- Tray of a drone's slide-in battery, changed by hand. 100,000 a year, plus spares.
- Datum: x = 0 on the centreline, nose toward -y, floor at z = 0.
- Bay: 28.6 mm wide, sill at z = 20, roof at z = 34, open at the tail at y = 47.9. Guides 28.2 mm apart take the front end from y = -21 forward; hard stop at y = -28.6. The sill has a notch 2.4 mm wide and 2 mm deep at x = 11.
- Two contact blades enter from the front at x = ±2, z = 30.4, with their tips at y = -23.8, into a receptacle 9 mm wide.
- A latch holds the pack at y = 49.8; a fingertip must get under it. Foam pads push the pack out with 5 N.
- Contents: cell 25 x 62 x 10 mm on 0.5 mm tape; charge board 25.2 x 10.4 x 1 mm with corners rounded to 0.5 mm, underside at z = 27.4, y = -26.7 to -16.3, with a micro-USB socket facing +x.
- The charger's heat must stay off the cell.
- A lid 1 mm thick closes the top at z = 32.6. A lip under it, 0.5 mm deep, runs round the cell's space, with its front side at y = -15; pegs under it hold the charge board down.

The cell is soft and gets handled, so it needs a closed box. I mould an open ABS tray that a lid of the same plastic can be welded to. Walls are 1 mm: with a 25 mm cell in a 28.6 mm bay there is room for little more, and the pack is 28 mm wide.

The front corners and the underside of the nose are chamfered, so the pack finds the guides before the blades reach the receptacle. A rib under one side, at x = 11, fits the notch in the sill. Upside down the pack does not go in.

Two grips run 7 mm past the edge that the latch holds, with 1.1 mm lips for finger and thumb. The space between them is open, and there a fingertip lifts the latch.

Two ribs wall the cell off from the charger and leave an 8 mm gap for the leads. Four slots below the board let its heat out. The board rests on ledges at both sides, and windows open for the contacts and the USB plug.

CAD program (CadQuery, mm):

```python
"""Battery case."""

import math
import cadquery as cq

DRAFT = 1.0
RIB_DRAFT = 0.6
BOARD_T = 1
PACK_HALF = 14
PACK_Y = (-28, 49.8)
PACK_Z = (20, 33.6)
PACK_WALL = 1
PACK_LEAD_IN = 1
LEAD_SLOPE = 30
PACK_KEY = (11, 1.2, 1.2)  # a rib under one side lets the pack in one way only: x, wide, high
GRIP_HALF, GRIP_LONG, GRIP_WALL, GRIP_LIP = 12.8, 7, 1.4, 1.1
CHARGE_LAMP = (-5.3, -23.1)
CHARGER_Y = (-26.7, -16.3)
CHARGER_HALF = 12.6
CHARGER_Z = 27.4
CHARGER_CHIP = (-8.7, -22.1)
BULKHEAD_Y, BULKHEAD_GAP, VENT = (-15.5, -14.4), 4, (1.1, 5, 2.1)  # a wall keeps the charger's heat from the cell, and slots let it out: wide, long, pitch
HEADER_HALF = 4.5


def tan(degrees):
    return math.tan(math.radians(degrees))


def both(half):
    """A whole outline, anticlockwise, from its left half."""
    return [(-x, y) for x, y in reversed(half) if x] + list(half)


def inset(points, by):
    """An anticlockwise outline moved inward."""
    out = []
    for before, here, after in zip(points[-1:] + points[:-1], points, points[1:] + points[:1]):
        a = (cq.Vector(*here) - cq.Vector(*before)).normalized()
        b = (cq.Vector(*after) - cq.Vector(*here)).normalized()
        reach = by / (1 + a.dot(b))
        out.append((here[0] - (a.y + b.y) * reach, here[1] + (a.x + b.x) * reach))
    return out


def rib(corners, z0, z1, draft=RIB_DRAFT):
    """A rib or pocket with that outline at z0, which narrows toward z1."""
    return (
        cq.Workplane("XY", origin=(0, 0, z0))
        .polyline(corners).close()
        .workplane(offset=z1 - z0)
        .polyline(inset(corners, abs(z1 - z0) * tan(draft))).close()
        .loft(ruled=True)
    )


def bar(x0, x1, y0, y1, z0, z1, draft=RIB_DRAFT):
    return rib([(x0, y0), (x1, y0), (x1, y1), (x0, y1)], z0, z1, draft)


LID_Z = PACK_Z[1] - PACK_WALL
PACK_DRAFT = 0.7


def pack_outline():
    """From above, with the nose's corners chamfered."""
    return both([
        (PACK_HALF - PACK_LEAD_IN, PACK_Y[0]),
        (PACK_HALF, PACK_Y[0] + PACK_LEAD_IN / tan(LEAD_SLOPE)),
        (PACK_HALF, PACK_Y[1]),
    ])


def pack_body(by, z0, z1):
    """Narrowing from the lid down, and chamfered under the nose."""
    y = PACK_Y[0] + PACK_LEAD_IN / tan(LEAD_SLOPE)
    z = PACK_Z[0] + by / math.cos(math.radians(LEAD_SLOPE))
    chin = (
        cq.Workplane("YZ")
        .polyline([(y + 3, z - 3 * tan(LEAD_SLOPE)), (y - 3, z + 3 * tan(LEAD_SLOPE)), (y - 3, z - 3)])
        .close()
        .extrude(20, both=True)
    )
    return rib(inset(pack_outline(), by), z1, z0, PACK_DRAFT).cut(chin)


def grip_pocket():
    """Between the grips, where a fingertip gets under the latch."""
    return bar(GRIP_WALL - GRIP_HALF, GRIP_HALF - GRIP_WALL, PACK_Y[1], PACK_Y[1] + GRIP_LONG + 1, LID_Z, PACK_Z[0] + PACK_WALL, PACK_DRAFT)


def charger_vents(z):
    wide, long, pitch = VENT
    return (
        cq.Workplane("XY", origin=(CHARGE_LAMP[0] - 1.5 * pitch, CHARGER_CHIP[1], z))
        .rarray(pitch, 1, 4, 1)
        .slot2D(long, wide, 90)
        .extrude(PACK_WALL)
    )


floor, tail = PACK_Z[0] + PACK_WALL, PACK_Y[1] + GRIP_LONG
key_x, key_wide, key_high = PACK_KEY
grips = [(GRIP_HALF, PACK_Y[1] - 0.6), (GRIP_HALF, tail - 1.8), (GRIP_HALF + GRIP_LIP, tail - 1.4), (GRIP_HALF + GRIP_LIP, tail)]
key = bar(key_x - key_wide / 2, key_x + key_wide / 2, PACK_Y[0] + PACK_LEAD_IN / tan(LEAD_SLOPE), tail - 0.3, PACK_Z[0] + 0.2, PACK_Z[0] - key_high, DRAFT)

# Features of the left side, with their mirror images.
bulkhead = bar(BULKHEAD_GAP, PACK_HALF - 0.6, *BULKHEAD_Y, LID_Z - 0.6, floor - 0.1, -RIB_DRAFT)
rear_rest = bar(CHARGER_HALF - 2, PACK_HALF - 0.6, CHARGER_Y[1] - 0.8, BULKHEAD_Y[0] + 0.3, CHARGER_Z, floor - 0.1, -RIB_DRAFT)
front_rest = (
    bar(CHARGER_HALF - 2, PACK_HALF - 0.6, CHARGER_Y[0] - 0.6, CHARGER_Y[0] + 0.7, CHARGER_Z, floor - 0.1, -RIB_DRAFT)
    .intersect(pack_body(PACK_WALL / 2, floor - 0.5, LID_Z))
)

window_z, window_y = CHARGER_Z + BOARD_T, sum(CHARGER_Y) / 2
header_window = bar(-HEADER_HALF - 0.1, HEADER_HALF + 0.1, PACK_Y[0] - 2, PACK_Y[0] + 1.15, window_z - 0.1, LID_Z + 1, -DRAFT)
usb_window = bar(PACK_HALF - 1.15, PACK_HALF + 2, window_y - 4.2, window_y + 4.2, window_z - 0.4, LID_Z + 1, -DRAFT)  # micro-USB

result = (
    pack_body(0, PACK_Z[0], LID_Z)
    .union(rib(both(grips), LID_Z, PACK_Z[0], PACK_DRAFT))
    .union(key)
    .cut(pack_body(PACK_WALL, floor, LID_Z))
    .cut(grip_pocket())
)
for support in (bulkhead, rear_rest, front_rest):
    result = result.union(support).union(support.mirror("YZ"))
result = result.cut(header_window).cut(usb_window).cut(charger_vents(PACK_Z[0]))
```
